- Job: closes the battery bay in a toy robot's chest. Toy rules: a tool to open it, and the screw stays in the cover.
- Datum: shoulder axis; x across, y up, z forward.
- Tray: rim face at z 16.5, outline 36 mm wide, top at y 12, corners 6 mm. A locating rim inset 1.2 mm rises to z 18.8, with a gap 7.6 mm wide in the middle of its top side for the boss round the lid's screw. The tray's own front begins at y −45.8, hollow behind a 1.1 mm skin whose outside is at z 25; the bay's end wall there rises to z 21.4.
- Cells: three, axes 10.6 mm apart, tops at z 23.5.
- Screw: M2 × 10 with a 1.5 mm neck 6.5 mm long under a 4 mm head, at x 0, y 9. Nut between z 11.9 and 13.5.
- The robot's deck crosses the front at about y −41.5, so the lid must leave upward.
- Falls from 0.75 m; 60,000 a year.

One screw is allowed to do the locking, so the other end must hook. Two tabs, 2.2 mm wide, reach 1.6 mm under the tray's skin. They stand at x ±5.3, in the valleys between the cells, where there is height for them. Sliding the lid up about 7 mm brings them clear of the deck.

I mould it in ABS with a 1.1 mm wall. Its inside lies at z 23.9, which leaves 0.4 mm over the cells. The front edges are rounded at 5.3 mm.

The screw's head seats at z 21.3 in a notch open to the top. Below the seat is a lip 0.8 mm thick, tapped M2 after moulding. The screw is run through it until the thin neck lies in the lip. It then turns freely but cannot fall out. The lip's hole is moulded at 1.6 mm: at 2 mm, the full width of the thread, the tap finds nothing to cut and the screw drops out. The 1.5 mm neck still turns in 1.6 mm. From that seat its tip reaches z 11.3, right through the nut.

The model, in build123d:

```python
"""Battery lid."""

import math
from functools import cache
from build123d import *

DRAFT = 0.6  # degrees, on the faces along the mould's pull, save the tabs and the lip's hole
GAP = 0.1  # between mouldings that lie side by side
PLAY = 0.2  # in running fits
LEAD_IN = 0.4
CHEST_W, CHEST_TOP, CHEST_END, CHEST_CORNER_R = 36, 12, -51, 6
CHEST_FRONT, CHEST_SEAM, CHEST_EDGE_R, CHEST_WALL = 25, 16.5, 5.3, 1.1
LID_END, LID_END_R = -45.8, 5.4
CELL_PITCH = 10.6
BAY_WALL_TOP = 21.4
LID_SCREW_Y, LID_NOTCH_W, LID_SCREW_SEAT, LID_BOSS_WALL = 9, 5.2, 21.3, 1
LID_LIP_T, LID_SCREW_CLEAR = 0.8, 2.4  # the screw runs through a tapped lip to its neck, and stays captive
LID_TAB_X, LID_TAB_W, LID_TAB_T, LID_TAB_L = CELL_PITCH / 2, 2.2, 1, 1.6  # the tabs run between the cells
LID_SCREW, LID_SCREW_PITCH = (2, 10, 4, 1.6), 0.4  # the lip's hole is the thread less its pitch, for the tap
FAR = 150  # past every piece


def tan(degrees):
    return math.tan(math.radians(degrees))


def outline(corners):
    """A polygon through corners (x, y), or (x, y, radius) where it is rounded."""
    points = [corner[:2] for corner in corners]
    area = sum(a[0] * b[1] - a[1] * b[0] for a, b in zip(points, points[1:] + points[:1]))
    with BuildSketch() as sketch:
        Polygon(*(points if area > 0 else points[::-1]), align=None)
        for x, y, radius in (corner for corner in corners if len(corner) > 2):
            fillet(sketch.vertices().sort_by_distance((x, y, 0))[0], radius)
    return sketch.sketch


def turned(corners, axis=Axis.Z):
    """A body of revolution through corners (radius, along the axis)."""
    with BuildPart() as body:
        with BuildSketch(Plane.XZ if axis == Axis.Z else Plane.XY):
            add(outline(corners))
        revolve(axis=axis)
    return body.part


def drawn(sketch, start, end, angle=DRAFT):
    """The sketch, drawn along Z from start to end, and narrowing by the draft angle."""
    with BuildPart() as body:
        with BuildSketch(Plane.XY.offset(start)):
            add(sketch)
        extrude(amount=end - start)
        if angle:
            draft(body.faces() - body.faces().filter_by(Plane.XY), Plane((0, 0, start), z_dir=(0, 0, end - start)), angle)
    return body.part


def post(diameter, start, end, angle=DRAFT):
    """A round post or core pin on the Z axis, of that diameter at its start."""
    tip = diameter / 2 - abs(end - start) * tan(angle)
    return turned([(0, start), (diameter / 2, start), (tip, end), (0, end)])


def across(corners, half):
    """A side view (y, z), drawn straight to both sides."""
    with BuildPart() as body:
        with BuildSketch(Plane.YZ):
            add(outline(corners))
        extrude(amount=half, both=True)
    return body.part


def chest_plan(inset=0):
    with BuildSketch() as plan:
        with Locations((0, (CHEST_TOP + CHEST_END) / 2)):
            RectangleRounded(CHEST_W - 2 * inset, CHEST_TOP - CHEST_END - 2 * inset, CHEST_CORNER_R - inset)
    return plan.sketch


@cache
def chest_form(inset=0):
    """The rounded chest in front of the seam, from which the lid and the tray's end are cut."""
    with BuildPart() as form:
        add(drawn(chest_plan(inset), CHEST_SEAM, CHEST_FRONT - inset))
        fillet(form.faces().sort_by(Axis.Z)[-1].edges(), CHEST_EDGE_R - inset)
    return form.part


def lid_side(gap=0):
    """All that lies on the lid's side of the seam, with a gap at its lower end."""
    end = LID_END + gap
    return across([(end, CHEST_SEAM, LID_END_R), (FAR / 4, CHEST_SEAM), (FAR / 4, CHEST_FRONT + 1), (end - GAP, CHEST_FRONT + 1)], CHEST_W)


def lid_notch(grow=0):
    """The U that the lid's screw stands in, open to the top."""
    with BuildSketch() as notch:
        with Locations((0, LID_SCREW_Y + LID_NOTCH_W)):
            SlotCenterToCenter(2 * LID_NOTCH_W, LID_NOTCH_W + 2 * grow, rotation=90)
    return notch.sketch


@cache
def make_battery_lid():
    tab = BAY_WALL_TOP + GAP
    with BuildPart() as lid:
        add(chest_form())
        add(chest_form(CHEST_WALL) - drawn(lid_notch(LID_BOSS_WALL), CHEST_FRONT, CHEST_SEAM - 1), mode=Mode.SUBTRACT)
        add(lid_side(GAP), mode=Mode.INTERSECT)
        add(drawn(lid_notch(), CHEST_FRONT, LID_SCREW_SEAT), mode=Mode.SUBTRACT)
        with Locations((0, LID_SCREW_Y)):
            add(post(LID_SCREW_CLEAR, CHEST_SEAM, LID_SCREW_SEAT - LID_LIP_T), mode=Mode.SUBTRACT)
            add(post(LID_SCREW[0] - LID_SCREW_PITCH, CHEST_SEAM, LID_SCREW_SEAT, 0), mode=Mode.SUBTRACT)
        # Two tabs that hook under the tray's end
        with Locations((LID_TAB_X, 0), (-LID_TAB_X, 0)):
            add(across([(LID_END - LID_TAB_L, tab), (LID_END + LID_TAB_L, tab),
                        (LID_END + LID_TAB_L, CHEST_FRONT - LEAD_IN), (LID_END + PLAY, CHEST_FRONT - LEAD_IN),
                        (LID_END, CHEST_FRONT - CHEST_WALL - GAP), (LID_END - LID_TAB_L, tab + LID_TAB_T + LEAD_IN)], LID_TAB_W / 2))
    return lid.part


result = make_battery_lid()
```
